- Larger gear of the first stage in a quiet turntable drive, 6:1 from the motor.
- Datum: the lower end of the steel shaft-pinion that carries it. Its knurled seat is 12.06 across and 13.5 long, and ends at a larger toothed shoulder.
- Driven by a steel pinion: module 0.8, 18 teeth, 20° pressure angle, centre 50.4 mm away, teeth from 5.5 to 14.
- A fixed plate lies at -1, and another wheel passes overhead at 15.5.
- Torque: 0.84 N m at the motor's limit, in both directions.
- Runs without oil, under a cover.
- 300 a year.

Six times 18 teeth makes 108, and the tip diameter is 88 mm. Acetal runs quietly and dry against steel. The tooth force is 0.84 / 0.0432 = 19 N, which on 7.5 mm of face is about 7 MPa at the root, so plastic has ample margin.

The blank is turned and bored from a slug, then hobbed; a gear mould would not pay at 300 a year.

The rim runs from 6 to 13.5 mm, inside the pinion's width at both edges and 2 mm below the wheel overhead. A 24 mm hub reaches down from it, so the whole 13.5 mm of the knurled seat grips. The bore is 12.0 mm, a press fit of 0.06 mm, with a lead-in at the end where the seat enters.

CAD program (CadQuery, mm):

```python
"""Idler wheel."""

import math
import cadquery as cq

LEAD_IN, EDGE = 0.5, 0.3


def polar(radius, angle):
    return radius * math.cos(math.radians(angle)), radius * math.sin(math.radians(angle))


MODULE = 0.8
IDLER_TEETH = 108
BACKLASH = 0.08
CLUSTER_SEAT = 13.5
BORE = 12
HUB, HUB_HEIGHT, HUB_FILLET = 24, 6, 1


def gear_outline(module, teeth, z):
    """Involute teeth of 20 degrees, the first one on +x."""
    pitch, alpha = module * teeth / 2, math.radians(20)
    base, tip, root = pitch * math.cos(alpha), pitch + module, pitch - 1.25 * module

    def half(r):
        angle = math.acos(base / r)
        return math.degrees((math.pi * module / 2 - BACKLASH) / (2 * pitch) + math.tan(alpha) - alpha - math.tan(angle) + angle)

    step, middle = 360 / teeth, (root + tip) / 2
    outline = cq.Workplane("XY", origin=(0, 0, z)).moveTo(*polar(root, half(root) - step))
    for k in range(teeth):
        turn = step * k
        outline = (
            outline.lineTo(*polar(root, turn - half(root)))
            .threePointArc(polar(middle, turn - half(middle)), polar(tip, turn - half(tip)))
            .lineTo(*polar(tip, turn + half(tip)))
            .threePointArc(polar(middle, turn + half(middle)), polar(root, turn + half(root)))
        )
    return outline.close()


gear = gear_outline(MODULE, IDLER_TEETH, HUB_HEIGHT).extrude(CLUSTER_SEAT - HUB_HEIGHT)

wheel = (
    cq.Workplane("XY")
    .circle(HUB / 2)
    .extrude(HUB_HEIGHT)
    .union(gear)
    .edges(cq.selectors.NearestToPointSelector((0, 0, HUB_HEIGHT)))
    .fillet(HUB_FILLET)
)
wheel = wheel.cut(cq.Workplane("XY").circle(BORE / 2).extrude(CLUSTER_SEAT))
wheel = wheel.faces("<Z").edges().chamfer(EDGE)
wheel = wheel.edges(cq.selectors.NearestToPointSelector((0, 0, CLUSTER_SEAT))).chamfer(LEAD_IN)

result = wheel
```
